A small pin does the actual locking in a pair of pruning shears. It rides in a plastic thumb slide and blocks a tooth on the hardened blade.

Along the pin's axis, from the tool's middle plane:

- the slide's two cheeks lie from 3.7 to 6.5 mm on either side, each with a 2.92 mm hole
- a slot 3.3 mm wide in an aluminium web, from 0.3 to 3.5 mm, guides the pin over 5 mm of travel and supports it
- the blade's tooth presses on it between -3 and 0 mm with 85 N
- the tool's outer faces are at ±8.5 mm

It is fitted once the slide is on its web, from the back, in one push, and must not work loose or rust. 100,000 a year.

The tooth is hardened, so a soft pin would soon be dented. I make it from stainless 420, hardened and passivated, which also settles the rust.

A 3 mm shank runs freely in the 3.3 mm slot and presses into the 2.92 mm holes. Its shear stress is only 85/7.07 = 12 MPa.

The head, 4.5 mm across and 1 mm high, stops the pin at the rear cheek and stays 1 mm inside the tool's face. The shank is 13.5 mm long, so it passes right through both cheeks, 13 mm over their outsides, and both hold it. A 0.3 mm chamfer leads it in.

Under the head a short knurl, drawn plain here, bites into the rear cheek. It is 2.6 mm long in a cheek of 2.8 mm, so it never reaches the slot.

The part in CadQuery (millimetres):

```python
"""Lock pin."""

import cadquery as cq

PIN_D = 3
PIN_L = 13.5
PIN_HEAD_D = 4.5
PIN_HEAD_H = 1


def pin_profile():
    """Radius and height, from the face of the head that bears on the lock's back cheek."""
    head, shank = PIN_HEAD_D / 2, PIN_D / 2
    return [(0, -PIN_HEAD_H), (head - 0.3, -PIN_HEAD_H), (head, 0.3 - PIN_HEAD_H), (head, 0), (shank, 0), (shank, PIN_L - 0.3), (shank - 0.3, PIN_L), (0, PIN_L)]


# the knurl under the head, 3.3 over its crests, is drawn plain
pin = cq.Workplane("XZ").polyline(pin_profile()).close().revolve(360, (0, 0, 0), (0, 1, 0))

result = pin
```
